- Reinforces a jack's side plate (S355, 3.5 mm) on its inner face, where the rear cross shaft passes through.
- Datum: the shaft's centre; "ahead" is towards the front wheels.
- The plate's hole is 16 mm. The shaft's 15.8 mm journal bears on the inner 3 mm of the plate's thickness, and can bear on this part too.
- Load from the shaft: 28.6 kN, mostly rearward.
- A caster bracket is welded to the plate's outer face, from 22 to 76 mm ahead, 12 mm above to 18 mm below. Its caster pushes up with as much as 6.6 kN, 33.5 mm outside the plate.
- Room: a rocking casting passes 3.5 mm from the plate's inner face. The plate is flat to 22 mm behind and 24 mm below. A raised border begins 14 mm above the datum, from 64 mm ahead onwards.
- Damp garages.
- 200,000 a year.

On 3 mm of plate the journal would press at 28,600/(3 × 15.8) = 603 MPa, well past the 355 MPa yield of S355. Another 3 mm halves that to 302 MPa and still leaves 0.5 mm to the rocking casting. So this is a flat S355 blank, 3 mm thick, with a 16 mm hole, welded to the plate and painted with it.

The caster puts 6.6 kN × 33.5 mm = 221 Nm into the plate as bending. For that the blank runs on to 84 mm ahead of the shaft, behind the bracket, and down to 21 mm below the centre, past the bracket's lower edge. Its upper edge slopes from 21 mm down to 10 mm above the centre, which keeps it under the raised border. The tail behind the shaft stops at 16 mm. All corners are rounded, 6 to 20 mm, which suits blanking and gives the weld a run without sharp turns.

CAD program (CadQuery, mm):

```python
"""Rear doubler."""

import cadquery as cq

DOUBLER_T = 3
REAR_DOUBLER = [(-16, -13, 13), (20, -21, 20), (84, -21, 6), (84, 10, 6), (25, 21, 20), (-16, 13, 13)]  # reaches behind the caster bracket
PIVOT_D = 16

doubler = cq.Workplane("XY").polyline([(x, y) for x, y, r in REAR_DOUBLER]).close().extrude(DOUBLER_T)
for x, y, r in REAR_DOUBLER:
    doubler = doubler.edges(cq.selectors.NearestToPointSelector((x, y, DOUBLER_T / 2))).fillet(r)

result = doubler.faces(">Z").workplane(origin=(0, 0, 0)).hole(PIVOT_D)
```
